Design the lower cover of a small steering servo. It closes the case, supports the circuit board, backs the angle sensor and helps to grip the lead against a hand's pull. Zero is the output axis at the cover's underside, x toward the motor, z up, mm.

The frame above is 23.1×10.9, from x=−5.8. Its lower edge is at z=11.2, beyond x=6.1 at z=6.8; its inner sides are at y=±4.35 near the sensor. At x=−5.8 its tongue, 5.4 wide, hangs down to z=3.95 over the lead (3.7×1.2).

Sensor: 8 across, x=0, underside z=12. Board: underside z=4.1, 5.8 wide from x=−4.65 to 0.9, then 8.6 wide to x=7; the frame presses it down at both ends. Motor: 8 across, x=11.35, down to z=2.4. Screws: 1.0×21, heads 1.9×0.83, at x=−4.65 and 16.15, y=±4.3; tips must reach z=21.

It passes a 23.5×11.3 opening. We build 30,000 yearly.

The rim follows the frame's stepped edge, so the mould parts along that step. The cover is PA6 with 0.8 mm walls and floor; the wall at the lead end is 1.05 mm.

Two posts, 1 mm thick, rise at x=0 to z=12 and bear on the sensor's underside, so it cannot work out of its pocket. They pass the narrow part of the board with about 0.3 mm to spare each side, and their outer faces slide inside the frame's walls and centre the cover across its width. Ledges at the posts' feet and one near x=6 carry the board at z=4.1, against the frame's pressure from above.

The notch under the tongue has its floor at z=2.95. That leaves 1.0 mm for a 1.2 mm lead, which is squeezed and held.

The screws run through corner bosses. Their heads sit 0.33 mm deep, which puts the tips at z=21.3. With the lead end 0.25 mm proud, the cover is 23.35 mm long and still passes the opening.

The part in build123d (millimetres):

```python
"""Bottom cover."""

import math
from build123d import *

CASE_L, CASE_W, CASE_H = 23.1, 10.9, 25.9
LEAD_END = -5.8
MOTOR_END = LEAD_END + CASE_L
CASE_MID = (LEAD_END + MOTOR_END) / 2
CORNER_R, EDGE_R = 0.7, 0.3
FOOT = 0.5  # the screw heads stand this far below the case
WALL = 0.8  # in nylon, which fills a wall this thin
DRAFT = 0.5
LEAD_IN = 0.2
PLAY = 0.05
INSIDE_R = 0.3
FLOOR_Z = 16.0  # top of the frame's floor, under which the sensor sits
SEAM_HIGH, SEAM_LOW, SEAM_X = 11.2, 6.8, 6.1
SEAM_DRAFT = 1.5
TONGUE_W = 5.4
COVER_LIP = 0.25  # the bottom cover stands this far proud of the lead end
SCREW_HEAD_D = 1.9
SCREW_HEAD_H = 0.83
SCREW_INSET = 1.15
SCREW_SEAT_Z = SCREW_HEAD_H - FOOT
SCREW_CLEAR_D = 1.1
SCREW_BOSS_D = 2.4
SCREW_POINTS = [(x, side * (CASE_W / 2 - SCREW_INSET)) for x in (LEAD_END + SCREW_INSET, MOTOR_END - SCREW_INSET) for side in (-1, 1)]
FLOOR_T = 1.0
MIDDLE_WALL = 1.1
SEAT_Z = FLOOR_Z - FLOOR_T
POT_H = 3.0
BOARD_Z = 4.1
BOARD_NECK_W = 5.8
BOARD_ROOM = 0.4
PEG_XS = (-4.55, 6.55)
PEG_FOOT_W = 2.0
WIRE_D, WIRE_PITCH = 1.2, 1.25
LEAD_Z = BOARD_Z - WIRE_D / 2 - PLAY
LEAD_GAP = 1.0  # tongue and cover squeeze the insulation, which takes a pull off the solder
BASE = (Align.CENTER, Align.CENTER, Align.MIN)
SLOPE = math.tan(math.radians(DRAFT))


def level(z):
    return Plane.XY.offset(z)


def case_outline(z, inset=0.0, lip=0.0):
    """The case's plan at a height, drawn in by inset, and longer by lip at the lead end."""
    with BuildSketch(level(z)) as plan:
        with Locations((CASE_MID - lip / 2, 0)):
            RectangleRounded(CASE_L + lip - 2 * inset, CASE_W - 2 * inset, max(CORNER_R - inset, EDGE_R))
    return plan.sketch


def side_profile(points):
    with BuildSketch(Plane.XZ) as profile:
        Polygon(*points, align=None)
    return profile.sketch


def drafted_pins(points, diameter, z_tip, z_root):
    """Round bosses or core pins, of this diameter at the tip, that widen toward the root."""
    root = diameter + 2 * SLOPE * abs(z_root - z_tip)
    low, high = (diameter, root) if z_tip < z_root else (root, diameter)
    with BuildPart() as pins:
        with Locations(*[(x, y, min(z_tip, z_root)) for x, y in points]):
            Cone(low / 2, high / 2, abs(z_root - z_tip), align=BASE)
    return pins.part


def above_seam():
    """All that lies above the stepped seam, seen from the side."""
    lean = (SEAM_HIGH - SEAM_LOW) / 2 * math.tan(math.radians(SEAM_DRAFT))
    x0, x1, top = LEAD_END - CASE_L, MOTOR_END + CASE_L, 2 * CASE_H
    return side_profile([(x0, SEAM_HIGH), (SEAM_X - lean, SEAM_HIGH), (SEAM_X + lean, SEAM_LOW), (x1, SEAM_LOW), (x1, top), (x0, top)])


def tongue_outline(play=0.0, notch=False):
    """The tongue that pinches the lead, seen from the end; with notch, the lead's opening under it as well."""
    tip_z, floor_z = LEAD_Z + LEAD_GAP / 2, LEAD_Z - LEAD_GAP / 2
    root, lead = TONGUE_W / 2 + play, WIRE_PITCH + WIRE_D / 2 + 2 * PLAY
    half = [(root, SEAM_HIGH), (root - (SEAM_HIGH - tip_z) * math.tan(math.radians(SEAM_DRAFT)), tip_z)]
    if notch:
        half += [(lead + PLAY, tip_z), (lead, floor_z)]
    with BuildSketch(Plane.YZ.offset(LEAD_END + 2 * WALL)) as sketch:
        Polygon(*[(-y, z) for y, z in half], *half[::-1], align=None)
    return sketch.sketch


post_z, post_t, post_y = SEAT_Z - POT_H, 1.0, BOARD_NECK_W / 2 + BOARD_ROOM  # two posts back the potentiometer and pilot the cover
ledge_w = 0.4  # under the board's edges

with BuildPart() as room:
    extrude(case_outline(SEAM_HIGH, WALL), amount=WALL - SEAM_HIGH, taper=DRAFT)
    add(drafted_pins(SCREW_POINTS, SCREW_BOSS_D, SEAM_HIGH, 0), mode=Mode.SUBTRACT)
    fillet([e for e in room.edges() if e.center().Z < SEAM_HIGH - 1], INSIDE_R)

with BuildPart() as post:
    outer, pilot, spread = CASE_W / 2 - WALL / 2, CASE_W / 2 - MIDDLE_WALL - PLAY / 2, SLOPE * post_z
    with BuildSketch(level(WALL)):
        with Locations((0, post_y - spread)):
            Rectangle(post_t + 2 * spread, outer - post_y + 2 * spread, align=(Align.CENTER, Align.MIN))
    extrude(amount=post_z - WALL, taper=DRAFT)
    with BuildSketch(Plane.YZ):
        Polygon((pilot, SEAM_HIGH), (CASE_W, SEAM_HIGH), (CASE_W, post_z), (pilot - LEAD_IN, post_z), (pilot, post_z - 2 * LEAD_IN), align=None)
        Polygon((post_y + LEAD_IN, post_z), (post_y - LEAD_IN, post_z), (post_y - LEAD_IN, post_z - 4 * LEAD_IN), align=None)
    extrude(amount=post_t, both=True, mode=Mode.SUBTRACT)
    with BuildSketch(level(BOARD_Z)):
        with Locations((0, BOARD_NECK_W / 2 - ledge_w)):
            Rectangle(post_t, 2 * ledge_w + BOARD_ROOM, align=(Align.CENTER, Align.MIN))
    extrude(amount=WALL - BOARD_Z, taper=-DRAFT)

with BuildPart() as cover:
    extrude(case_outline(SEAM_HIGH, lip=COVER_LIP), amount=-SEAM_HIGH, taper=DRAFT)
    fillet(cover.edges().group_by(Axis.Z)[0], LEAD_IN)
    add(room.part, mode=Mode.SUBTRACT)
    extrude(above_seam(), amount=CASE_W, both=True, mode=Mode.SUBTRACT)
    extrude(tongue_outline(PLAY, notch=True), amount=-3 * WALL, mode=Mode.SUBTRACT)
    add(post.part)
    add(mirror(post.part, Plane.XZ, mode=Mode.PRIVATE))
    with BuildSketch(level(BOARD_Z)):
        with Locations((PEG_XS[1] - post_t / 2, 0)):
            Rectangle(post_t, PEG_FOOT_W)
    extrude(amount=WALL - BOARD_Z, taper=-DRAFT)
    add(drafted_pins(SCREW_POINTS, SCREW_CLEAR_D, SEAM_HIGH, 0), mode=Mode.SUBTRACT)

    # Seats of the screw heads, open to the corners
    seat_r = SCREW_HEAD_D / 2 + PLAY
    with BuildSketch():
        for x, y in SCREW_POINTS:
            with Locations((x + math.copysign(seat_r, x), y + math.copysign(seat_r, y))):
                RectangleRounded(4 * seat_r, 4 * seat_r, seat_r)
    extrude(amount=SCREW_SEAT_Z, mode=Mode.SUBTRACT)

result = cover.part
```
